Lower half of a robot's electronics housing; four a year. Datum: underside, front edge, centreline (x across, s backward, t up).

Frame plates 232 mm apart hold it by M4 screws from outside at (s, t) = (352, 22) and (295, 12) on both sides. An arch below takes M4 screws at x ±90, s 143.

Units on the floor, M3 from below: PC/104 stack at (-45, 262), wider hole pair in front; radio at (70, 282), holes ±32 in s; inertial unit at (-45, 182), holes ±15 in x. A board at (0, 122), holes ±43 and ±20, stands 10 mm above the underside.

M3 screws from below also hold two bulkheads (x ±54, s 67 and 353) and the lid (x 0 and ±85, s 13). The lid closes front and top: 366 long, 108 high, front corner bevelled from (0, 80) to (48, 108).

M12 charging socket: +x wall, (160, 27). Payload 2 kg; rain.

Floor and two side walls make a channel, and two folds are all it needs. The front and back stay open, since the lid and a bulkhead close them. I laser-cut it from 1.21 mm 5052, which folds without cracking at a 2 mm inner radius, and anodise it.

It is 232 mm wide outside, to fit the frame, and 366 long. The walls rise to 108 mm and follow the lid's bevel, so that lid and walls end flush.

The side screws come from outside, so the walls get 5.4 mm holes for M4 clinch nuts. The board's four points get 4.2 mm holes for clinched standoffs, which leave the underside smooth. All other units have threads of their own and need only 3.4 mm holes.

With the payload's 20 N in the middle of a 100 mm strip, the floor sees 20 x 232 / 4 / 24.4 = 48 MPa, a quarter of its yield.

The model, in CadQuery:

```python
"""Housing tray."""

import cadquery as cq

SHEET = 1.21
BEND_R = 2
CUT_PLAY = 0.4  # of a pilot in a cut hole
CLEAR = {3: 3.4, 4: 4.5, 5: 5.5, 6: 6.6}
CLINCH = {3: (4.2, 6.3, 1.5), 4: (5.4, 7.9, 2), 5: (6.4, 8.7, 2)}  # hole, body, height
BODY_X = 116
PORTAL_S = 156
FLANGE_HOLE = 13  # from the web's outer face
PORTAL_TOP_X = 90
HOUSING_L = 366
HOUSING_H = 108
FACET = (48, 28)
LIP_SCREW_X = (-85, 0, 85)
TOP_SCREW_X = 54
FRONT_BULKHEAD_S = 80
TRAY_SCREWS = [(352, 22), (295, 12)]
SOCKET_AT = (160, 27)
SENSOR_BOARD = (96, 50)
SENSOR_BOARD_AT = (0, 122)
BOARD_EDGE = 5
CARD = (90.17, 95.89, 15.24)  # PC/104: width, length, pitch of the stack
CARD_PATTERN = [(5.08, 5.08), (85.09, 5.08), (8.89, 90.81), (82.55, 90.81)]  # PC/104 holes, from the card's corner
COMPUTER_AT = (-45, 262)
RADIO_AT = (70, 282)
IMU_AT = (-45, 182)


def around(centre, offsets):
    return [(centre[0] + x, centre[1] + y) for x, y in offsets]


def corners(width, length, edge):
    return [(i * (width / 2 - edge), j * (length / 2 - edge)) for i in (1, -1) for j in (1, -1)]


SENSOR_BOARD_HOLES = corners(*SENSOR_BOARD, BOARD_EDGE)
CARD_HOLES = around((-CARD[0] / 2, -CARD[1] / 2), CARD_PATTERN)
RADIO_HOLES = [(0, 32), (0, -32)]
IMU_HOLES = [(15, 0), (-15, 0)]
BULKHEAD_SCREWS = [(i * TOP_SCREW_X, s - FLANGE_HOLE) for s in (FRONT_BULKHEAD_S, HOUSING_L) for i in (1, -1)]
LIP_SCREWS = [(x, FLANGE_HOLE) for x in LIP_SCREW_X]
PORTAL_TOP_SCREWS = [(i * PORTAL_TOP_X, PORTAL_S - FLANGE_HOLE) for i in (1, -1)]
UNIT_SCREWS = around(COMPUTER_AT, CARD_HOLES) + around(RADIO_AT, RADIO_HOLES) + around(IMU_AT, IMU_HOLES)


def floor_holes(points, diameter):
    return cq.Workplane("XY").pushPoints(points).circle(diameter / 2).extrude(2 * SHEET, both=True)


HOUSING_LINE = [(HOUSING_L, HOUSING_H), (FACET[0], HOUSING_H), (0, HOUSING_H - FACET[1])]

# the inside of the folded sheet, open at the top and both ends
channel = (
    cq.Workplane("XY")
    .box(2 * (BODY_X - SHEET), HOUSING_L, HOUSING_H, centered=(True, False, False))
    .edges("|Y and <Z")
    .fillet(BEND_R)
    .translate((0, 0, SHEET))
)

tray = (
    cq.Workplane("YZ")
    .polyline([*HOUSING_LINE, (0, 0), (HOUSING_L, 0)])
    .close()
    .extrude(BODY_X, both=True)
    .edges("|X and (not (>Y or <Z))")
    .fillet(BEND_R + SHEET)
    .edges("|X and >Y and >Z")
    .fillet(1)
    .edges("|Y and <Z")
    .fillet(BEND_R + SHEET)
    .cut(channel)
    .cut(floor_holes(BULKHEAD_SCREWS + LIP_SCREWS + UNIT_SCREWS, CLEAR[3]))
    .cut(floor_holes(PORTAL_TOP_SCREWS, CLEAR[4]))
    .cut(floor_holes(around(SENSOR_BOARD_AT, SENSOR_BOARD_HOLES), CLINCH[3][0]))
    .cut(cq.Workplane("YZ").pushPoints(TRAY_SCREWS).circle(CLINCH[4][0] / 2).extrude(BODY_X + 1, both=True))
    .cut(
        cq.Workplane("YZ")
        .workplane(offset=BODY_X)
        .pushPoints([SOCKET_AT])
        .circle((12 + CUT_PLAY) / 2)
        .extrude(-2 * SHEET)
    )
)

result = tray
```
